The outer ring of a turntable bearing, 62 mm outside and 55.5 mm inside, must be held down on its seat without play. Four spacers stand round it at 45° on a 71 mm circle, each with an M3 screw through it. The bearing's top face stands 0.25 mm above the spacers' tops. Everything inside 55.5 mm turns or shields the balls and must not be touched, and a wall stands 44.5 mm from the axis. The robot arm on the bearing tips it with up to 1.4 N m. The part should press evenly whatever the small differences in height. It works indoors, and the maker needs 600 a year.

A stiff ring would turn the 0.25 mm step into an unknown force, so this one is made as a spring: flat 5052-H32, 1.52 mm thick, laser-cut to 80 mm outside and 56 mm inside.

It touches the bearing only with four lips, each 20° wide, midway between the screws. Elsewhere the inner edge is cut back to the bearing's outside. From screw to screw the ring is then a leaf about 50 mm long, and a 3 mm arc slot splits its middle into two strips, each 3 mm wide beyond the lip. Treated as a beam fixed at both ends, it gives about 190 N/mm, so 0.25 mm makes some 45 N at each lip; the exact force is to be tested.

The arm's tipping asks 1.4/0.059 = 24 N of a lip, so the bearing stays seated. Bending at the screws, where 5.6 mm of width is left beside the hole, is about 130 MPa, below the alloy's yield of about 190 MPa.

The part in CadQuery (millimetres):

```python
"""Clamp ring. Presses on the bearing with four lips; from screw to screw it is a leaf spring."""

import math
import cadquery as cq

THIN = 1.52
M3_HOLE = 3.4
POST_R = 35.5
BEARING_D = 62
RING_D, RING_BORE, RING_LIP = 80, 56, 20  # the lips, so many degrees wide, lie midway between the screws


def polar(r, degrees, about=(0, 0)):
    return about[0] + r * math.cos(math.radians(degrees)), about[1] + r * math.sin(math.radians(degrees))


def arc_slot(r, middle, reach, width):
    """A round-ended slot along an arc about the origin, reaching so many degrees to each side of its middle."""
    start, end = middle - reach, middle + reach
    inner, outer = r - width / 2, r + width / 2
    return (
        cq.Workplane("XY")
        .moveTo(*polar(inner, start))
        .threePointArc(polar(inner, middle), polar(inner, end))
        .threePointArc(polar(width / 2, end + 90, polar(r, end)), polar(outer, end))
        .threePointArc(polar(outer, middle), polar(outer, start))
        .threePointArc(polar(width / 2, start - 90, polar(r, start)), polar(inner, start))
        .close()
        .extrude(THIN)
    )


POSTS = [polar(POST_R, 45 + 90 * k) for k in range(4)]

ring = (
    cq.Workplane("XY")
    .circle(RING_D / 2)
    .circle(RING_BORE / 2)
    .pushPoints(POSTS)
    .circle(M3_HOLE / 2)
    .extrude(THIN)
)

relief, reach = (BEARING_D - RING_BORE) / 2 + 1, 45 - RING_LIP / 2 - 4
for turn in range(0, 360, 90):
    ring = ring.cut(arc_slot(POST_R, turn, 22, 3))
    ring = ring.cut(arc_slot((BEARING_D - relief) / 2, turn + 45, reach, relief))

result = ring
```
